- 3,200 pieces a year: each pump has four of these fixed rows, and each row is two halves, because they must slide in from the side round a one-piece rotor.
- Job: in the last, high-compression stages of a turbomolecular pump, pass gas downward and let little back.
- Datum: underside of the rim. It rests on a ring face of 246 to 257.9 mm diameter and is clamped from above inside a 258 mm recess.
- Rotor: 144 mm waist. The row below ends 1.1 mm under the datum, the row above starts at 6.5 mm. Their discs are solid to 184 mm diameter (168 mm above the top row), with blades out to 244 mm.
- It turns at 30,000 rpm, clockwise from above, its blades rising in the direction of motion. Nothing may touch it.
- Air inrush: stay clear with 60 mbar pressing down on the row and the rotor raised by up to 0.35 mm.
- Vacuum, baked at 100 °C.

At 3,200 halves a year, a row only 5.5 mm high is worth a press tool. I stamp it from 1.2 mm 5052-H32 strip, which takes a shallow bend.

- **Vanes:** 20 a half, each bent up 19° along one radial edge, rising against the rotor's motion. At the outer end this reaches about 5.5 mm and leaves about 1.0 mm to the rotor above.
- **Slots:** a 1 mm slot frees the other three sides; without it the vane could not swing up. It runs 1.2 mm past the bend line, so the corners do not tear. The vanes start at 1.6°, which leaves 1.2 mm of sheet beside the split edge at both ends of the half; a start at 1° would leave only 0.3 mm at the first vane, too little to stamp or to hold it.
- **Inner band:** from 73.2 to 91 mm radius the sheet stays closed. In three of the four rows it lies wholly between solid rotor discs, where an opening would only leak gas back.
- **Rim:** unbroken from 121.5 to 128.8 mm radius, so the clamped part is flat all round.
- **Inrush:** I estimate 0.015 mm of sag per mbar, so 60 mbar takes 0.9 mm. With the rotor raised, only 0.75 of the 1.1 mm below is left, so a flat sheet would touch it by 0.15 mm. The press tool therefore sets the sheet inside 122.5 mm radius, just clear of the clamp, as a shallow cone with its inner edge 0.6 mm up; that leaves 0.45 mm. At rest the gap under the inner edge is then 1.7 mm, which lets a little more gas back. The sag is to be tested.

The model is in CadQuery:

```python
"""Lower stator."""

import math
import cadquery as cq

BLADES, ROOT_R, SLOT, WAIST = 40, 92, 1, 72
LAND_R = 129
WAIST_GAP, STATOR_OUT_R, SPLIT = 1.2, LAND_R - 0.2, 0.1
SHEET_T, VANE_TIP, VANE_ROOT_W, VANE_TIP_W, VANE_RISE, VANE_START = 1.2, 120.5, 9.5, 13, 19, 1.6
CONE_R, CONE_RISE = 122.5, 0.6  # inside this radius the sheet climbs to its inner edge, to stay off the rotor when an inrush sags it
CONE_TILT = math.degrees(math.atan(CONE_RISE / (CONE_R - WAIST - WAIST_GAP)))


def half_ring():
    """Flat in the clamp, and a shallow cone inside it."""
    underside = [(STATOR_OUT_R, 0), (CONE_R, 0), (WAIST + WAIST_GAP, CONE_RISE)]
    section = underside + [(r, z + SHEET_T) for r, z in underside[::-1]]
    ring = cq.Workplane("XZ").polyline(section).close().revolve(360, (0, 0, 0), (0, 1, 0))
    half = cq.Workplane("XY", origin=(0, SPLIT, 0)).box(
        3 * STATOR_OUT_R, 2 * STATOR_OUT_R, 4 * SHEET_T, centered=(True, False, True)
    )
    return ring.intersect(half)


def vane(grow=0, relief=0):
    """The corners of a sheet vane in the flat; it is bent up about the x axis."""
    root, tip = ROOT_R - grow, VANE_TIP + grow
    return [(tip, -relief), (tip, VANE_TIP_W + grow), (root, VANE_ROOT_W + grow), (root, -relief)]


def vane_slot():
    return vane(SLOT, SHEET_T) + [(ROOT_R, -SHEET_T), (ROOT_R, 0), (VANE_TIP, 0), (VANE_TIP, -SHEET_T)]


stretch = 0.6 * SHEET_T * math.radians(VANE_RISE)  # of the underside, in the bend
bent = (
    cq.Workplane("XY")
    .polyline([(x, y + stretch * (y > 0)) for x, y in vane()])
    .close()
    .extrude(SHEET_T)
    .rotate((0, 0, 0), (1, 0, 0), VANE_RISE)
    .rotate((CONE_R, 0, 0), (CONE_R, 1, 0), CONE_TILT)  # its bend line lies along the cone
)
slot = (
    cq.Workplane("XY", origin=(0, 0, -SHEET_T))
    .polyline(vane_slot())
    .close()
    .extrude(3 * SHEET_T)
    .rotate((CONE_R, 0, 0), (CONE_R, 1, 0), CONE_TILT)
)

stator = half_ring()
vanes = BLADES // 2
for i in range(vanes):
    angle = VANE_START + i * 180 / vanes
    stator = stator.cut(slot.rotate((0, 0, 0), (0, 0, 1), angle))
    stator = stator.union(bent.rotate((0, 0, 0), (0, 0, 1), angle))

result = stator
```
